Around each propeller of a small quadcopter goes a duct that also carries the motor and serves as a landing foot. With z from the floor and x from the rotor axis toward the arm, the neighbours are these. The propeller is 74 mm across, its blades 14.4 mm above the motor's seat. The motor's base is 15.7 mm wide with four M2 threads on a 9 mm circle, 2.5 deep; its bell is 18.2 mm. The arm ends in a hollow of radius 47 at z 16 to 22, with a 6 mm wide spigot reaching in to radius 44.5. It has two M2 inserts at y ±6, z 19.3, tilted 8 degrees up and splayed 7 toward the axis, and a lug for an M2.5 screw that rises 8 degrees toward the axis, at z 10, at y -7.5 on left arms and +7.5 on right ones. Three 1.4 mm leads leave toward the arm between z 9.4 and 13. Thrust is 2.9 N; a landing puts 30 N up on the far rim. It must be light and stand 70 °C. The yearly need is 200, for both hands of arm.

Solid, a ring of this size would weigh about 68 g. I print it in ASA with 0.8 mm skins round four hollow chambers, whose gabled roofs need no support. It stands upright on the bed, on ring, strut and cup together.

The 78 mm bore leaves 2 mm at the blade tips, since the ring is held at one side and gives in a bump. At the arm a 32 degree block fills the ring up to z 23.6. It takes the spigot's pocket, two sunk M2 screws driven from the bore, and a slot where the M2.5 nut is pushed up from below. Holes for both hands make one shape fit every corner; one stays open.

The motor sits in a recess at z 6.4, on a cross of 7 mm spokes with air passing between. One strut, 8 mm wide, holds the cup and hides the leads in a 5.2 mm tunnel. At the window in its roof, the side walls alone see about 2.2 MPa under thrust.

The model, in CadQuery:

```python
"""Duct."""

import math
import cadquery as cq

FIT = 0.3  # clearance, a side, on printed faces
LEAD_IN = 0.4
DUCT_D, DUCT_BORE, DUCT_H = 94, 78, 30
RIM_OUT, CREST_R, RIM_IN = 28.4, 43.8, 27  # the crowned rim: height outside, radius of its crest, height at the bore
DUCT_EDGE = 0.6
SKIN, SOLE, CHAMBERS, BREATHER_D = 0.8, 0.6, 4, 2  # ring and cup are hollow
SOLID_ARC, SOLID_H, CUP_ARC = 32, 23.6, 44  # but for the blocks that carry arm and strut
RIDGE_R, RIDGE_W, GABLE = 43.6, 2, 38  # each chamber's roof rises at this angle to a short bridge
CUP_D, CUP_BORE, CUP_H, CUP_FLOOR, CUP_EDGE = 31, 20.5, 13.2, 6.4, 1
SPOKE_W = 7  # the cup's floor is a cross under the motor's feet, and open to the wash between them
STRUT_W, STRUT_H, STRUT_KEEL = 8, 12.8, 2.5
WAY_W = 5.2  # every way for the motor leads takes three side by side
STRUT_FLOOR, STRUT_ROOF = 2.6, 1.2
WINDOW = (31.5, 38)  # from, to along the strut
WAY_OUT = (9.4, 13)  # the leads leave the wall straight, between these heights
THREADING_D, THREADING_ROOM = 4.4, (40.2, 43)  # behind the middle hole a hook reaches the leads
DUCT_SCREW_Y, DUCT_SCREW_Z, DUCT_SCREW_GRIP = 6, 19.3, 5
DUCT_SCREW_TOE = 7  # the pair is 14 apart at the bore and closes in, to keep its inserts clear of the arm's edge
DUCT_SCREW_TILT = 8  # a straight driver passes over the far rim
KEEL_SCREW_AT = (46.4, 7.5, 10)  # on the trailing side, 12 under the arm's top; one duct serves left and right arms, so a spare hole stays open
KEEL_NUT_DEEP, KEEL_HOLE_DEEP = 3.2, 7.1
PILOT_H = 1  # the motor's foot is centred in a recess
MOTOR_SCREW_SEAT, LAYER = 3, 0.2
RELIEF_D, RELIEF_DEEP = 4.4, 1  # under the shaft's end
ARM_Z = 16
ARM_T = 6
SPIGOT_W, SPIGOT_R = 6, 44.5  # locates the duct
ARM_INSERT_R = 47.2  # from the rotor's axis
M2_CLEAR, M2_BORE, M25_CLEAR = 2.4, 4.3, 2.9
M2_WASHER = (2.2, 5, 0.3)
NUT_AF, NUT_T = 5, 2  # ISO 4032 M2.5
MOTOR_BASE_D = 15.7
MOTOR_PCD = 9
CORNERS = [(1, -1), (-1, -1), (-1, 1), (1, 1)]  # signs of x and y for the motor's four screws
MOTOR_HOLES = [(sx * MOTOR_PCD / math.sqrt(8), sy * MOTOR_PCD / math.sqrt(8)) for sx, sy in CORNERS]


def duct_screw_places(duct):
    """The mouths of an arm's two inserts, with +z pointing into the duct."""
    tilt = cq.Location((0, 0, 0), (0, DUCT_SCREW_TILT - 90, 0))
    return [duct * cq.Location((ARM_INSERT_R, k * DUCT_SCREW_Y, DUCT_SCREW_Z), (0, 0, -k * DUCT_SCREW_TOE)) * tilt for k in (-1, 1)]


def keel_screw_place(duct, side):
    """Where the keel's screw enters the duct's wall, with +z pointing out of it."""
    x, y, z = KEEL_SCREW_AT
    return duct * cq.Location((x, -side * y, z), (0, 90 + DUCT_SCREW_TILT, 0))


def gabled(inside, outside, ridge, top):
    """The section of a chamber that prints without support, standing on the duct's sole."""
    walls, knees, slope = (outside - SKIN, inside + SKIN), (ridge + RIDGE_W / 2, ridge - RIDGE_W / 2), math.tan(math.radians(GABLE))
    eaves = [(wall, top - abs(wall - knee) * slope) for wall, knee in zip(walls, knees)]
    return [(walls[0], SOLE), eaves[0], *((knee, top) for knee in knees), eaves[1], (walls[1], SOLE)]


middle, pitch, pilot = (DUCT_D + DUCT_BORE) / 4, (360 - SOLID_ARC) / CHAMBERS, MOTOR_BASE_D / 2 + FIT
cup_middle = (CUP_D + CUP_BORE) / 4

# ribs between the chambers, and a breather under each
block = (
    cq.Workplane("XZ")
    .rect(DUCT_D, SOLID_H, centered=False)
    .revolve(SOLID_ARC, (0, 0), (0, 1))
    .rotate((0, 0, 0), (0, 0, 1), -SOLID_ARC / 2)
)
ribs = (
    cq.Workplane("XY")
    .polarArray(middle, SOLID_ARC / 2 + pitch, pitch, CHAMBERS - 1, fill=False)
    .rect(DUCT_D - DUCT_BORE, SKIN)
    .extrude(DUCT_H)
)
breathers = (
    cq.Workplane("XY")
    .polarArray(middle, (SOLID_ARC + pitch) / 2, pitch, CHAMBERS, fill=False)
    .circle(BREATHER_D / 2)
    .extrude(2 * SKIN)
)
cup_chamber = (
    cq.Workplane("XZ")
    .polyline(gabled(CUP_BORE / 2, CUP_D / 2, cup_middle, CUP_H - SOLE))
    .close()
    .revolve(360 - CUP_ARC, (0, 0), (0, 1))
    .rotate((0, 0, 0), (0, 0, 1), CUP_ARC / 2)
)
cup_breather = cq.Workplane("XY").center(-cup_middle, 0).circle(BREATHER_D / 2).extrude(2 * SKIN)
chambers = (
    cq.Workplane("XZ")
    .polyline(gabled(DUCT_BORE / 2, DUCT_D / 2, RIDGE_R, DUCT_H - SKIN))
    .close()
    .revolve(360, (0, 0), (0, 1))
    .cut(block)
    .cut(ribs)
    .union(breathers)
    .union(cup_chamber)
    .union(cup_breather)
)

ring = (
    cq.Workplane("XZ")
    .moveTo(DUCT_D / 2, RIM_OUT)
    .threePointArc((CREST_R, DUCT_H), (DUCT_BORE / 2, RIM_IN))
    .lineTo(DUCT_BORE / 2, 0)
    .lineTo(DUCT_D / 2 - DUCT_EDGE, 0)
    .lineTo(DUCT_D / 2, DUCT_EDGE)
    .close()
    .revolve(360, (0, 0), (0, 1))
)
cup = (
    cq.Workplane("XZ")
    .polyline([
        (0, 0),
        (CUP_D / 2, 0),
        (CUP_D / 2, CUP_H),
        (CUP_BORE / 2, CUP_H),
        (CUP_BORE / 2, CUP_FLOOR + PILOT_H),
        (pilot + LEAD_IN, CUP_FLOOR + PILOT_H),
        (pilot, CUP_FLOOR + PILOT_H - LEAD_IN),
        (pilot, CUP_FLOOR),
        (0, CUP_FLOOR),
    ])
    .close()
    .revolve(360, (0, 0), (0, 1))
    .faces(">Z").edges().fillet(CUP_EDGE)
    .faces("<Z").edges().chamfer(DUCT_EDGE)
)
strut = (
    cq.Workplane("YZ", origin=(cup_middle, 0, STRUT_H / 2))
    .rect(STRUT_W, STRUT_H)
    .extrude(middle - cup_middle)
    .edges("|X and <Z")
    .chamfer(STRUT_KEEL)
)
duct = ring.union(cup).cut(chambers).union(strut)

# the leads' way: a tunnel through strut and wall, and the window in its roof
roof, (out_low, out_high) = STRUT_H - STRUT_ROOF, WAY_OUT
way = (
    cq.Workplane("XZ")
    .polyline([
        (0, CUP_FLOOR),
        (CUP_BORE / 2 - 2, CUP_FLOOR),
        (CUP_BORE / 2 - 2, STRUT_FLOOR),
        (WINDOW[0], STRUT_FLOOR),
        (DUCT_D / 2, out_low),
        (DUCT_D / 2, out_high),
        (THREADING_ROOM[1], out_high),
        (THREADING_ROOM[1], DUCT_SCREW_Z + THREADING_D / 2 + FIT),
        (THREADING_ROOM[0], DUCT_SCREW_Z + THREADING_D / 2 + FIT),
        (THREADING_ROOM[0], roof),
        (WINDOW[1], roof),
        (WINDOW[1], STRUT_H),
        (WINDOW[0], STRUT_H),
        (WINDOW[0], roof),
        (0, roof),
    ])
    .close()
    .extrude(WAY_W / 2, both=True)
)
duct = duct.cut(way)

# pocket for the arm's spigot, flared at its mouth
half = SPIGOT_W / 2 + FIT
side = [(SPIGOT_R - FIT, half), (DUCT_D / 2 - 2 * LEAD_IN, half), (DUCT_D / 2, half + 2 * LEAD_IN)]
pocket = (
    cq.Workplane("XY", origin=(0, 0, ARM_Z - LAYER))
    .polyline([*((x, -y) for x, y in side), *reversed(side)])
    .close()
    .extrude(ARM_T + 2 * LAYER)
)
duct = duct.cut(pocket)

# in the bore: two sunk screws, and between them the hole over the leads
for place in duct_screw_places(cq.Location()):
    seat = cq.Plane(place * cq.Location((0, 0, DUCT_SCREW_GRIP)))
    duct = duct.cut(cq.Workplane(seat).circle(M2_BORE / 2).extrude(DUCT_SCREW_GRIP + 1))
    duct = duct.cut(cq.Workplane(seat).circle(M2_CLEAR / 2).extrude(-(DUCT_SCREW_GRIP + 1)))
threading = (
    cq.Workplane("YZ", origin=(sum(THREADING_ROOM) / 2, 0, DUCT_SCREW_Z))
    .circle(THREADING_D / 2)
    .extrude(-THREADING_D)
)
duct = duct.cut(threading)

# the keel screw's hole, and the slot in which its nut is pushed up from below
for side in (1, -1):
    screw = keel_screw_place(cq.Location(), side)
    mouth = cq.Plane(screw * cq.Location((0, 0, 1)))
    nut = cq.Plane(screw * cq.Location((0, 0, -KEEL_NUT_DEEP)))
    pocket = cq.Workplane(nut).polygon(6, (NUT_AF + FIT) / math.cos(math.radians(30))).extrude(-NUT_T - FIT)
    slot = cq.Workplane(nut).rect(KEEL_SCREW_AT[2] + 2, NUT_AF + FIT, centered=(False, True)).extrude(-NUT_T - FIT)
    duct = duct.cut(cq.Workplane(mouth).circle(M25_CLEAR / 2).extrude(-(KEEL_HOLE_DEEP + 1)))
    duct = duct.cut(pocket.union(slot))

# the motor's seat: each counterbore is roofed by two crossed bridges, so that it prints flat
spokes = (
    cq.Workplane("XY")
    .rect(CUP_D, SPOKE_W)
    .extrude(CUP_FLOOR + PILOT_H)
    .union(cq.Workplane("XY").rect(SPOKE_W, CUP_D).extrude(CUP_FLOOR + PILOT_H))
    .rotate((0, 0, 0), (0, 0, 1), 45)
)
duct = duct.cut(cq.Workplane("XY").circle(CUP_BORE / 2).extrude(CUP_FLOOR + PILOT_H).cut(spokes))
bore = M2_WASHER[1] + LEAD_IN
duct = duct.cut(cq.Workplane("XY").pushPoints(MOTOR_HOLES).circle(M2_CLEAR / 2).extrude(CUP_FLOOR))
duct = duct.cut(cq.Workplane("XY").pushPoints(MOTOR_HOLES).circle(bore / 2).extrude(MOTOR_SCREW_SEAT))
for layer, long in enumerate((M2_WASHER[1] - LEAD_IN, M2_CLEAR + 0.1)):
    bridges = (
        cq.Workplane("XY", origin=(0, 0, MOTOR_SCREW_SEAT + layer * LAYER))
        .polarArray(MOTOR_PCD / 2, 45, 360, 4)
        .rect(long, M2_CLEAR + 0.1)
        .extrude(LAYER)
    )
    duct = duct.cut(bridges)
duct = duct.cut(cq.Workplane("XY", origin=(0, 0, CUP_FLOOR)).circle(RELIEF_D / 2).extrude(-RELIEF_DEEP))

result = duct
```
